Each side of a robot's chassis sits on a rocking wheel carrier. The carrier's pin passes through two upright supports; design that support, as one shape for all four places.

From the pin's axis:
- Pin diameter 19.96 mm, fixed in the support.
- Tray underside 120 mm above, with a locating slot 20.2 mm long centred 18 mm behind.
- Cross wall 23 mm ahead, over the full height.
- Bulkhead 58 mm behind, from 26 mm above the axis up to the tray.
- A plastic side cover is held by an M5 screw 14 mm ahead and 99 mm above, at the outer supports.

The wheels stand outboard, so the outer support takes practically all the load: 2.2 kN upward when one side carries the front of the robot. Yearly need: 4,000.

Three neighbours surround the pin, and the simplest support is a flat plate that touches all of them. It is laser-cut from 6 mm S355 and welded along the tray, the cross wall and the bulkhead, so side forces on the pin go into three edges instead of bending a free lug.

The pin bears with 2,200 / (20 x 6) = 18 MPa, so 6 mm is ample. The hole is reamed to 20 mm, because a laser-cut bore would let the pin rock. The plate ends 24 mm below the axis, which leaves 14 mm under the hole, and its free lower corner is rounded to 18 mm.

A 20 mm tab enters the tray's slot and fixes the plate's place before welding. The M5 thread for the side cover is tapped straight into the plate and saves a separate lug. Only the outer plates use it, but all four get it, so there is a single part to cut and no wrong one to weld in.

The model, in CadQuery:

```python
"""The pin's support. x runs forward from the drive wheels' axle and y up from the floor, so the pin's axis is at (168, 100)."""

import cadquery as cq

FASTENER, FASTENER_Z = {"side": (182, 13, 85), "rear": (102, 31, 74), "front": (102, 13, 74)}, 199
TRAY_Z = 220
TAB_L = 20
TAB_H = 3
CHEEK_TAB = 150
WELL_Y = 191
LUG_T = 6
WHEEL_D = 200
AXLE_Z = WHEEL_D / 2
PIVOT_Y = 168
PIVOT_D = 20
CHEEK_Y = 110

plate = (
    cq.Workplane("XY", origin=(CHEEK_Y, AXLE_Z - 24, 0))
    .box(WELL_Y - CHEEK_Y, TRAY_Z - (AXLE_Z - 24), LUG_T, centered=False)
    .edges("|Z and <X and <Y")
    .fillet(18)
)

tab = cq.Workplane("XY", origin=(CHEEK_TAB, TRAY_Z, 0)).box(TAB_L, TAB_H, LUG_T, centered=(True, False, False))

result = (
    plate.union(tab)
    .copyWorkplane(cq.Workplane("XY", origin=(0, 0, LUG_T)))
    .moveTo(PIVOT_Y, AXLE_Z)
    .hole(PIVOT_D)
    .moveTo(FASTENER["side"][0], FASTENER_Z)
    .hole(5)
)
```
